Lower shell of a 185 g slide-in quadcopter battery; a separate lid closes it for good. Datum: the bay's floor at its front wall; x from the centre plane, y aft, z up.

- Bay: 42 mm wide. Four hooks, 8 mm long, centred at y 10.8 and 76.8, reach in to x ±20 with undersides at z 1.8. Front stops at x ±16 meet the case at y 1.2 near the floor and lean 1.8° forward going up.
- Contents: three cells, 36 x 68 x 8.8 mm, stacked flat, with 3 mm of foam at each end; an upright board, 36.6 x 27 x 0.8 mm, front face at y 5.
- Plug: six blades at 3 mm pitch, centred at z 16.5, entering from the front.
- Latch: 26.6 x 5 x 14 mm, narrowing downward by 0.6° a face, centred at y 92.8, lifting 2 mm. Two teeth, 4 x 2.4 mm, at x ±10.4 reach through the floor. A thumb lifts it from behind.
- Lid top: z 34 in front, 32.4 at y 73.8, 19.5 at y 104.8. The lid is 1.3 mm thick.
- Load: the aircraft may hang from it, 3 N.
- 60,000 a year.

The shell must slide, hold the latch square and take a permanent lid. PC-ABS welds well and is tough, so I injection mould it with 1 mm walls.

- The sides lean 1.8° and narrow downward. At the foot they leave 1 mm a side for rails that reach x ±20.7, 0.7 mm under the hooks.
- The rails are 1.5 mm high with 0.2 mm over them. Ramps at their front ends find the hooks, and a 0.3 mm bevel clears rounded corners in the bay.
- Ribs guide the latch over its full height with 0.1 mm of play, so an off-centre thumb doesn't jam it.
- Pairs of ribs hold the board's edges with 0.25 mm on each face at the ribs' tops and 0.04 mm at the board's foot. Another rib stops the cells short of the latch.
- An 18 x 5 mm window admits the blades. A notch in the tail, leaning 3°, admits the thumb ledge.
- A 0.3 mm ridge on the rim melts to weld the lid.
- Slides form the two railed sides and the window.

The part in CadQuery (millimetres):

```python
"""Battery case. Here the bay's floor lies at z = 25 and its front wall at y = -24.8."""

import math
import cadquery as cq

SIDES = (1, -1)
RIB_DRAFT = 0.6
SHUT_OFF = 3
ROOT_R = 0.4
TOP_Z = 59
ROOF_T = 1.3
FLOOR_Z = 25
HOOK_Y = (-14, 52)
LEAD_IN = 3.5
PACK_Y, PACK_X, PACK_Z, PACK_WALL, RAIL_H, RAIL_BEVEL = (-24.5, 75), 20.7, FLOOR_Z + 0.1, 1.0, 1.5, 0.3
PACK_ROOF = [(-30, TOP_Z), (-20, TOP_Z), (49, TOP_Z - 1.6), (80, 44.5)]
LATCH_X = 10.4
LATCH_Y = 68
CELL = (36, 68, 8.8)
CELL_Y = 18
END_PAD = (15, 24, 3)
PLUG_Z = 41.5
PLUG_W = 20
THIN_T = 0.8


def whole(half):
    """A symmetric outline from its +x half."""
    return list(half) + [(-p[0], *p[1:]) for p in half[::-1] if p[0]]


def rect(x0, x1, y0, y1):
    return [(x0, y0), (x1, y0), (x1, y1), (x0, y1)]


def handed(points, side):
    return [(side * p[0], *p[1:]) for p in points]


def outline(points, z, inset=0.0):
    """A wire at height z from corners (x, y) or (x, y, radius), drawn in by inset."""
    at = [cq.Vector(p[0], p[1], z) for p in points]
    if sum(a.cross(b).z for a, b in zip(at, at[1:] + at[:1])) < 0:
        return outline(points[::-1], z, inset)
    corners = []
    for k, p in enumerate(points):
        before, after = (at[k] - at[k - 1]).normalized(), (at[(k + 1) % len(at)] - at[k]).normalized()
        turn = math.atan2(before.cross(after).z, before.dot(after))
        inward = cq.Vector(-before.y - after.y, before.x + after.x, 0).normalized()
        corner = at[k] + inward * (inset / math.cos(turn / 2))
        r = max(p[2] - math.copysign(1, turn) * inset, 0.2) if len(p) > 2 and p[2] else 0
        reach, crown = r * math.tan(abs(turn) / 2), math.copysign(r / math.cos(turn / 2) - r, turn)
        corners.append([corner - before * reach, corner + inward * crown, corner + after * reach] if r else [corner])
    edges = []
    for this, following in zip(corners, corners[1:] + corners[:1]):
        if len(this) > 1:
            edges.append(cq.Edge.makeThreePointArc(*this))
        edges.append(cq.Edge.makeLine(this[-1], following[0]))
    return cq.Wire.assembleEdges(edges)


def pad(points, z0, z1, draft, inset=0.0):
    """An outline drawn out from z0 to z1; it narrows by the draft on its way."""
    last = inset + abs(z1 - z0) * math.tan(math.radians(draft))
    return cq.Workplane(obj=cq.Solid.makeLoft([outline(points, z0, inset), outline(points, z1, last)], True))


def across(profile, half=60):
    """A side profile (y, z) extruded across the body."""
    return cq.Workplane("YZ").polyline(profile).close().extrude(half, both=True)


def below(line, drop=0.0):
    """The side profile of all that lies under a line of (y, z)."""
    return [(y, z - drop) for y, z in line] + [(line[-1][0], -10), (line[0][0], -10)]


PACK_PLAN = whole([(PACK_X, PACK_Y[0], 1.5), (PACK_X, PACK_Y[1] - 3), (PACK_X - 3, PACK_Y[1])])
PACK_DRAFT, PACK_TOP, PACK_PROUD = 1.8, 60, 0.08  # the case narrows from that height, at which it stands so far outside its plan
LATCH_Z, LATCH_H, LATCH_BODY, LATCH_PLAY = PACK_Z + PACK_WALL, 14, (13.3, 2.5), 0.1  # its half width and half depth, and the play at each face
THUMB_W = 12
THUMB_Z = (LATCH_Z + LATCH_H - 6, LATCH_Z + LATCH_H)
WELD_RIDGE = 0.3  # the energy director on the case's rim, drawn square as the weld leaves it
PACK_BOARD_Y = -19.8


def pack_body(wall=0.0):
    return pad(PACK_PLAN, PACK_TOP, PACK_Z + wall, PACK_DRAFT, inset=wall - PACK_PROUD)


def pack_room():
    room = pad([p[:2] for p in PACK_PLAN], PACK_TOP, PACK_Z + PACK_WALL, PACK_DRAFT, inset=PACK_WALL - PACK_PROUD)
    return room.edges("not >Z").fillet(PACK_WALL / 2)


def thumb_notch():
    """The notch in the case's tail, across x and z."""
    half, low = THUMB_W / 2 + 0.2, THUMB_Z[0] - 0.2
    return whole([(half, low), (half + (55 - low) * math.tan(math.radians(SHUT_OFF)), 55)])


x, front, back, top = LATCH_BODY[0] + LATCH_PLAY, LATCH_Y - LATCH_BODY[1] - LATCH_PLAY, LATCH_Y + LATCH_BODY[1] + LATCH_PLAY, THUMB_Z[1] + 1
nose, tail, cells_end = PACK_Y[0] + 1.6, HOOK_Y[1] + 10, CELL_Y + CELL[1] / 2 + END_PAD[2]

# they run under the hooks of the bay
rails = (
    cq.Workplane("XY", origin=(0, nose, PACK_Z))
    .box(2 * PACK_X, tail - nose, RAIL_H, centered=(True, False, False))
    .edges("|Z")
    .fillet(1)
    .faces("<Z")
    .edges()
    .chamfer(RAIL_BEVEL)  # clears the rounded corners of the bay
    .cut(across([(nose, PACK_Z + 0.5), (nose + LEAD_IN + 1, PACK_Z + RAIL_H), (nose, PACK_Z + RAIL_H)]))
)

ridge = (
    pack_body((PACK_WALL - WELD_RIDGE) / 2)
    .cut(pack_body((PACK_WALL + WELD_RIDGE) / 2))
    .intersect(across(below(PACK_ROOF, ROOF_T)))
)

# guides of the latch and of the board, and the end stop of the cells
inner = pad(whole([(10, cells_end + 0.3), (10, cells_end + 4), (9, cells_end + 4), (9, cells_end + 1.3)]), LATCH_Z + END_PAD[1], PACK_Z, -RIB_DRAFT)
for s in SIDES:
    guide = [(LATCH_X - 3, front), (x, front), (x, 76), (x + 1, 76), (x + 1, front - 1), (LATCH_X - 3, front - 1)]
    inner = inner.union(pad(handed(guide, s), top, PACK_Z, -RIB_DRAFT))
    inner = inner.union(pad(handed(rect(LATCH_X - 2, LATCH_X - 1, back, 76), s), top, PACK_Z, -RIB_DRAFT))
    for y in (PACK_BOARD_Y - 1.25, PACK_BOARD_Y + THIN_T + 0.25):
        inner = inner.union(pad(handed(rect(16.9, 22, y, y + 1), s), 46, PACK_Z, -RIB_DRAFT))
inner = inner.intersect(pack_body(PACK_WALL / 2))

room = pack_room()
case = (
    pack_body()
    .union(rails)
    .cut(room)
    .intersect(across(below(PACK_ROOF, ROOF_T + WELD_RIDGE)))
    .union(ridge)
    .union(inner)
)

slot = PACK_BOARD_Y + THIN_T / 2  # its corners stay sharp for the board's edges
room_walls, ribs = room.shells().val(), inner.val()
rib_bends = [(9, cells_end + 1.3), (x, front)]


def is_root(edge):
    """Whether an edge is the foot of a rib on the floor or a wall, or the hollow of a rib's bend."""
    middle = edge.positionAt(0.5)
    if abs(middle.y - slot) <= THIN_T or middle.z >= top - 0.1:
        return False
    if any(math.hypot(abs(middle.x) - bx, middle.y - by) < 0.3 for bx, by in rib_bends):
        return True
    point = cq.Vertex.makeVertex(*middle.toTuple())
    return room_walls.distance(point) < 0.01 and ribs.distance(point) < 0.01


case = case.edges().filter(is_root).fillet(ROOT_R)

latch_slots = (
    cq.Workplane("XY", origin=(0, LATCH_Y, PACK_Z - 1))
    .pushPoints([(LATCH_X, 0), (-LATCH_X, 0)])
    .rect(4.4, 2.8)
    .extrude(LATCH_Z + 0.1 - (PACK_Z - 1))
)
notch = cq.Workplane("XZ", origin=(0, 70, 0)).polyline(thumb_notch()).close().extrude(-8)
plug_window = (
    cq.Workplane("XY", origin=(0, -24.2, PLUG_Z))
    .box(PLUG_W - 2, 3.6, 5)
    .edges("|Y")
    .fillet(0.5)
)
case = case.cut(latch_slots).cut(notch).cut(plug_window)

result = case
```
